Three telescoping stages make up a forklift's mast. This part joins the lower ends of the middle stage's two rails and keeps them parallel.

Measured from the rails' lower ends and the middle between them, u forward:

- rails from u −80 to 80, with their backs at ±330;
- a roller on each rail, 80 up and about 20 outside its back, pressing fore or aft with about 15 kN at full lift;
- lowered, the inner stage's foot stops 5 above the rails' ends, and from it a bolt head 28 across corners and 10 high hangs down at u 8;
- the outer stage's foot lies 25 below.

The stage is lifted by its head, so no lifting force comes through here. 300 are needed a year.

Only 25 mm lie between the rails' ends and the foot below, so the joint has to be a flat plate. I make it 20 thick, which leaves 5 of air when the mast is down.

The plate is S355, laser-cut, 660 by 160: the full outline of the rails, so that they can be welded to it along their whole section. Roller forces try to twist each rail with about 15 kN × 20 mm = 0.3 kN m. Lying flat, the plate resists that over its depth of 160, with about 4 MPa across its hole. Stiffness is what it brings, and thickness matters little.

The hanging bolt head reaches 5 below the plate's top. A hole of 50 at u 8 lets it in with room all round. The edges of the outline are broken 0.3; those of the hole stay square.

CAD program (CadQuery, mm):

```python
"""Middle foot."""

import cadquery as cq

EDGE_BREAK = 0.3  # the chamfer on cut edges that a hand meets
RAIL_W = 160
MAST_HALF = 385
STAGE_STEP = 55
MIDDLE_Y = MAST_HALF - STAGE_STEP
FREE_U = 8
TIE_T = 20

result = (
    cq.Workplane("XY", origin=(0, 0, -TIE_T))
    .box(RAIL_W, 2 * MIDDLE_Y, TIE_T, centered=(True, True, False))
    .faces("|Z")
    .edges()
    .chamfer(EDGE_BREAK)
    .faces(">Z")
    .workplane(origin=(FREE_U, 0, 0))
    .hole(50)
)
```
